We need the pinion that goes on the motor of a robot's first axis. The motor shaft is Ø16 with a 5 mm key and an M6 thread in its end. Its shoulder is 20 mm from the motor's flange, and the shaft runs on for 29.5 mm beyond that. An end screw with a Ø22 washer will hold the pinion.

It drives a hardened wheel with 110 teeth of module 1.5, at a centre distance of 99.75 mm. The wheel's teeth lie 39 to 49 mm from the flange. The bore around the pinion is Ø44. It runs in grease at up to 3,900 rpm, both ways, with 4 N m rated and 10 N m peak. The mesh should have about 0.08 mm of backlash; the wheel's teeth are 0.04 mm thin toward it. Yearly need: 1,500.

Module and centre distance leave 2 × 99.75 / 1.5 − 110 = 23 teeth, with a tip diameter of 37.5 mm that clears the bore by 3.2 mm all round.

The pinion is 30 mm long, half a millimetre more than the shaft. So the end washer presses on the pinion and clamps it against the shoulder, and the key only carries torque. The teeth take up the last 14 mm and overlap the wheel by 3 and 1 mm, which forgives errors in axial position.

The other 16 mm are a plain hub of Ø28. That is below the tooth root at Ø30.75, so the hob runs out freely, and it still leaves 3.7 mm over the keyway.

At peak the teeth carry 10 / 0.01725 = 580 N. Running against a hardened wheel calls for 16MnCr5: turned, hobbed, broached, case hardened and ground in the bore. Each tooth is 0.04 mm thin, half the backlash.

The model, in build123d:

```python
"""J1 pinion, for the motor of the robot's first axis.

z = 0 is the hub's end, which sits on the shaft's shoulder, 20 mm from the motor's flange; +z runs toward the shaft's end.
"""

import math
from typing import NamedTuple
from build123d import *

FRONT = Vector(1, 0, 0)
UP = Vector(0, 0, 1)
LEAD_IN = 0.5  # chamfer on bores and shaft ends
SEAL_LEAD = 0.7
LEAD_ANGLE = 30
LEAD_SLOPE = math.tan(math.radians(LEAD_ANGLE))
J1_THIN = 0.04
PITCH = {3: 0.5, 4: 0.7, 5: 0.8, 6: 1, 8: 1.25, 10: 1.5, 12: 1.75, 16: 2}
CLEAR = {3: 3.4, 4: 4.5, 5: 5.5, 6: 6.6, 8: 9, 10: 11, 12: 13.5, 16: 18}


class Holes(NamedTuple):
    """Holes whose mouths lie at spots, on a face that looks along out."""
    name: str
    out: Vector
    spots: list
    d: float
    depth: float
    kind: str = "drilled"  # or tapped, reamed, countersunk, plunged
    through: bool = False
    seat: tuple = ()  # counterbore or spot face above the mouth: diameter, height
    passage: float = 0  # a tapped hole's drill goes on to this depth

    @property
    def drill_d(self):
        return round(self.d - PITCH[self.d] + 0.01, 1) if self.kind == "tapped" else self.d - 0.2 * (self.kind == "reamed")

    @property
    def drill_depth(self):
        spare = 2 * PITCH[self.d] if self.kind == "tapped" else 1.5 * (self.kind == "reamed")
        return self.passage or self.depth + spare * (not self.through)


class Bore(NamedTuple):
    """A stepped bore: (diameter, depth from the face) for each step. The fits get a chamfer, the steps among leads a seal's lead-in."""
    name: str
    out: Vector
    at: tuple
    steps: list
    fits: tuple = (0,)
    leads: tuple = ()

    def lead_in(self, k):
        """A step's chamfer: its width a side, and its angle to the axis."""
        if k in self.leads:
            return SEAL_LEAD, LEAD_ANGLE
        return LEAD_IN * (k in self.fits and (k == 0 or self.steps[k - 1][0] - self.steps[k][0] > 10)), 45


class Mouth(NamedTuple):
    """A seal's lead-in at the far end of a bore that is cut from the other side."""
    name: str
    out: Vector
    at: tuple
    d: float


class Flat(NamedTuple):
    """A milled seat: the box between two corners is cut away, with upright edges of radius r."""
    name: str
    out: Vector
    low: tuple
    high: tuple
    r: float = 11


class Teeth(NamedTuple):
    module: float
    count: int
    start: float
    end: float
    thin: float
    shift: float = 0

    @property
    def tip_d(self):
        return self.module * (self.count + 2 + 2 * self.shift)


class Round(NamedTuple):
    """A turned piece from z = 0 up: (diameter, z where it ends) for each step outside and inside. leads: the lead-in of the outer edge at a z."""
    outside: list
    inside: list = []
    edge: float = LEAD_IN
    leads: dict = {}


class Motor(NamedTuple):
    """A servo motor: flange face at z = 0, shaft toward +z, sockets toward +x."""
    square: float
    flange_t: float
    length: float
    pilot: tuple
    pcd: float
    bolt: int
    shaft_d: float
    shoulder: float
    shaft_l: float
    end_thread: int
    thread_l: float


def facing(at, out, toward=None):
    """The plane at a point whose z is out and whose x is toward."""
    return Plane(at, x_dir=toward or (UP if abs(out.X) > 0.9 else FRONT), z_dir=out)


BIG = Motor(130, 14, 173, (110, 6), 145, 8, 16, 20, 49.5, 6, 18)
KEYS = {16: (5, 10.3), 10: (3, 6.4), 9: (3, 5.9)}  # ISO 773 by shaft: width, keyway's floor from the axis
J1_PINION_TEETH = Teeth(1.5, 23, 16, 30, J1_THIN)
J1_PINION = Round([(28, J1_PINION_TEETH.start), (J1_PINION_TEETH.tip_d, J1_PINION_TEETH.end)], [(BIG.shaft_d, J1_PINION_TEETH.end)])


def corner_arcs(corners):
    """For each corner (a, b, radius) of an outline: where its rounding starts, its middle and its end."""
    points, arcs = [Vector(c[0], c[1]) for c in corners], []
    for k, (p, corner) in enumerate(zip(points, corners)):
        r = corner[2] if len(corner) > 2 else 0
        u, v = (points[k - 1] - p).normalized(), (points[(k + 1) % len(points)] - p).normalized()
        half = math.acos(u.dot(v)) / 2
        arcs.append((p + u * (r / math.tan(half)), p + (u + v).normalized() * (r / math.sin(half) - r), p + v * (r / math.tan(half))))
    return arcs


def outline(corners):
    """A sketch through corners (a, b) or (a, b, radius)."""
    clockwise = sum(p[0] * q[1] - q[0] * p[1] for p, q in zip(corners, [*corners[1:], corners[0]])) < 0
    arcs = corner_arcs(corners[::-1] if clockwise else corners)
    with BuildSketch() as sketch:
        with BuildLine():
            for (start, middle, end), following in zip(arcs, arcs[1:] + arcs[:1]):
                if (end - start).length > 1e-6:
                    ThreePointArc(start, middle, end)
                if (following[0] - end).length > 1e-6:
                    Line(end, following[0])
        make_face()
    return sketch.sketch


def oblong(a0, a1, b0, b1, r=0):
    return [(a0, b0, r), (a1, b0, r), (a1, b1, r), (a0, b1, r)]


def sink_d(hole_d):
    """The countersink for an ISO 10642 head in a clearance hole."""
    return round(2.24 * next(m for m, d in CLEAR.items() if d == hole_d), 1)


def section_of(feature):
    """Half the section (radius, z) of a hole or bore, with its mouth at z = 0."""
    if isinstance(feature, Bore):
        points, z = [], 0
        for k, (d, depth) in enumerate(feature.steps):
            lead, angle = feature.lead_in(k)
            points += [(d / 2 + lead, z), (d / 2, z - lead / math.tan(math.radians(angle)))] if lead else [(d / 2, z)]
            z = -depth
            points.append((d / 2, z))
    elif isinstance(feature, Mouth):
        points = [(feature.d / 2 + SEAL_LEAD, 0), (feature.d / 2 - SEAL_LEAD, -2 * SEAL_LEAD / LEAD_SLOPE)]
    else:
        r = feature.d / 2
        points = [(feature.seat[0] / 2, feature.seat[1]), (feature.seat[0] / 2, 0)] if feature.seat else []
        points += [(sink_d(feature.d) / 2, 0), (r, r - sink_d(feature.d) / 2)] if feature.kind == "countersunk" else [(r, 0)]
        points.append((r, -feature.depth))
        if feature.drill_depth > feature.depth:
            points += [(feature.drill_d / 2, -feature.depth), (feature.drill_d / 2, -feature.drill_depth)]
    return [(0, points[0][1]), *points, (0, points[-1][1])]


def machine(*features):
    """Cuts seats, bores and holes into the piece that is being built."""
    for feature in features:
        if isinstance(feature, Flat):
            plane = facing((Vector(feature.low) + Vector(feature.high)) / 2, feature.out)
            a, b, h = (abs(v) for v in plane.to_local_coords(Vector(feature.high)))
            extrude(plane * outline(oblong(-a, a, -b, b, feature.r)), h, both=True, mode=Mode.SUBTRACT)
            continue
        with BuildPart() as cutter:
            revolve(Plane.XZ * outline(section_of(feature)), Axis.Z)
        with Locations(*[facing(p, feature.out) for p in (feature.spots if isinstance(feature, Holes) else [feature.at])]):
            add(cutter.part, mode=Mode.SUBTRACT)


def contour(shape, inside=False):
    """The line (radius, z) along turned steps, with a chamfer or a lead-in on each proud edge."""
    steps, way, leads = (shape.inside, -1, {}) if inside else (shape.outside, 1, shape.leads)
    points, start = [], 0

    def broken(r, z, size, along):
        if size <= 0:
            return [(r, z)]
        wide, long = (leads[z], leads[z] / LEAD_SLOPE) if z in leads else (size, size)
        return [(r - way * wide, z), (r, z + along * long)][::along]

    for k, (d, end) in enumerate(steps):
        low, high = (min(shape.edge, way * (d - steps[n][0]) / 4) if 0 <= n < len(steps) else shape.edge for n in (k - 1, k + 1))
        points += broken(d / 2, start, low, 1) + broken(d / 2, end, high, -1)
        start = end
    return points


def turn(shape):
    inside = contour(shape, True) or [(0, 0), (0, shape.outside[-1][1])]
    revolve(Plane.XZ * outline(contour(shape) + inside[::-1]), Axis.Z)


def cut_teeth(teeth):
    """Involute teeth of 20 degrees, the first on +x."""
    m, pressure = teeth.module, math.radians(20)
    pitch_r = m * teeth.count / 2
    base_r, root_r, tip_r = pitch_r * math.cos(pressure), pitch_r + m * (teeth.shift - 1.25), teeth.tip_d / 2 + 0.1
    thickness = m * (math.pi / 2 + 2 * teeth.shift * math.tan(pressure)) - teeth.thin

    def flank(r, side):
        roll = math.acos(min(base_r / r, 1))
        half_tooth = thickness / (2 * pitch_r) + math.tan(pressure) - pressure - math.tan(roll) + roll
        a = math.pi / teeth.count + side * (math.pi / teeth.count - half_tooth)
        return r * math.cos(a), r * math.sin(a)

    foot_r = max(base_r, root_r)
    with BuildSketch() as gap:
        with BuildLine():
            for side in (-1, 1):
                ThreePointArc(*[flank(r, side) for r in (foot_r, (foot_r + tip_r) / 2, tip_r)])
                if foot_r > root_r:
                    Line(flank(root_r, side), flank(foot_r, side))
            for r in (root_r, tip_r):
                Line(flank(r, -1), flank(r, 1)) if r == root_r else RadiusArc(flank(r, -1), flank(r, 1), -r)
        make_face()
    with BuildPart() as cutter:
        extrude(Plane.XY.offset(teeth.start) * gap.sketch, teeth.end - teeth.start, dir=UP)
    with PolarLocations(0, teeth.count):
        add(cutter.part, mode=Mode.SUBTRACT)


def cut_keyway(shaft_d, length):
    width, floor = KEYS[shaft_d]
    extrude(outline(oblong(0, floor, -width / 2, width / 2)), length, mode=Mode.SUBTRACT)


shape = J1_PINION
teeth = J1_PINION_TEETH
keyed = True
holes = ()

with BuildPart() as piece:
    turn(shape)
    if teeth:
        cut_teeth(teeth)
    if keyed:
        cut_keyway(*shape.inside[0])
    machine(*holes)

result = piece.part
```
